- Job: close the open end of a drive bay, at the top and at the bottom of a man-high machine, against dust and fingers. The upper one is lifted off by hand.
- Neighbours, from the middle of the frame's end plane: four posts, 60 mm square, centred at x ±590, y ±710, ending in that plane. Each has an M12 thread on its axis, for a bolt or foot with a 24 mm washer.
- The frame is welded: allow 2 mm of error in each post's place.
- Side covers lie on the posts' outer faces and stop 21 mm short of the end plane. The lid should reach toward them without touching.
- It may stand out at most 10 mm beyond the posts.
- An M4 earth stud, on bare metal, is needed at x -500, y 620 in the lower lid and at x 500, y 620 in the upper one.
- No load but its own weight. Dry room. Twenty a year.

A shallow tray does this with one piece. It is 1.2 mm 5052 aluminium, which folds without cracking. At 1,251 x 1,491 mm it weighs about 6 kg; the same sheet in steel would be near 19 kg, awkward to lift down from head height.

All four edges are folded by 20 mm. The folds stiffen the sheet, overlap the posts' ends and stop 1 mm short of the covers. Inside they stand 4.5 mm clear of the posts, which swallows the weld error, and outside they project 5.7 mm. The corners are notched, so that neighbouring folds don't collide in the brake.

The four post holes are 16 mm for M12, giving 2 mm of play each way, and the 24 mm washers still cover them. A 4.5 mm hole takes the earth stud. Powder on its seat would insulate the earth wire's lug, so a spot of 12 mm round the hole is masked on the inner face before the lid is coated. That leaves 2 mm of bare metal all round the lug's 8 mm ring.

Twenty a year suits laser and press brake. All cut edges are broken by 0.2 mm, for hands and for the powder coat.

CAD program (CadQuery, mm):

```python
"""Bay lid, as it lies at the bottom: z = 0 is the frame's end plane, and the folds point up into the machine.
For the top it is turned over about y."""

import math
import cadquery as cq

CLEAR = {3: 3.4, 4: 4.5, 5: 5.5, 6: 6.6, 12: 13.5}
DECK_L = 1360
WELD_PLAY = 6  # half of it lies between the posts' outer faces and the start of each bend
TUBE = 60
RAIL = 590
POST_Y = (DECK_L + TUBE) / 2
SIDE, END = RAIL + TUBE / 2, POST_Y + TUBE / 2
SKIN = 1.2
SKIN_R = 1.5
LID_LIP = 20
EDGE_BREAK = 0.2  # on both faces of every cut edge, for the hand and the powder; scraped on the flat blank, which is too large to tumble
LID_X, LID_Y, LID_NOTCH, LID_HOLE, LID_STUD = SIDE + WELD_PLAY / 2, END + WELD_PLAY / 2, 2, 16, (-500, 620)
QUADRANTS = [(-1, -1), (1, -1), (1, 1), (-1, 1)]


def channel(plane, width, lip, t, r):
    """The section of a sheet with both edges folded up; width is measured inside."""
    w = width / 2
    return (
        cq.Workplane(plane)
        .moveTo(-w - t, lip)
        .lineTo(-w - t, r)
        .tangentArcPoint((r + t, -r - t))
        .lineTo(w - r, -t)
        .tangentArcPoint((r + t, r + t))
        .lineTo(w + t, lip)
        .lineTo(w, lip)
        .lineTo(w, r)
        .tangentArcPoint((-r, -r))
        .lineTo(-w + r, 0)
        .tangentArcPoint((-r, r))
        .lineTo(-w, lip)
        .close()
    )


def cut_edges(sheet):
    """Where the cut faces of a cover or lid meet its two sides."""
    def across(edge):
        return math.isclose(edge.Length(), SKIN, abs_tol=0.001)
    return [edge for face in sheet.faces().vals() if any(map(across, face.Edges())) for edge in face.Edges() if not across(edge)]


POSTS = [(sx * RAIL, sy * POST_Y) for sx, sy in QUADRANTS]

lid = channel("XZ", 2 * (LID_X + SKIN_R), LID_LIP, SKIN, SKIN_R).extrude(LID_Y - LID_NOTCH, both=True)
lid = lid.union(channel("YZ", 2 * (LID_Y + SKIN_R), LID_LIP, SKIN, SKIN_R).extrude(LID_X - LID_NOTCH, both=True))
lid = lid.copyWorkplane(cq.Workplane("XY")).pushPoints(POSTS).hole(LID_HOLE, SKIN)
# a spot of 12 round it is masked from the powder on the inner face, for the earth lug
lid = lid.copyWorkplane(cq.Workplane("XY")).pushPoints([LID_STUD]).hole(CLEAR[4], SKIN)
lid = lid.newObject(cut_edges(lid)).chamfer(EDGE_BREAK)

result = lid
```
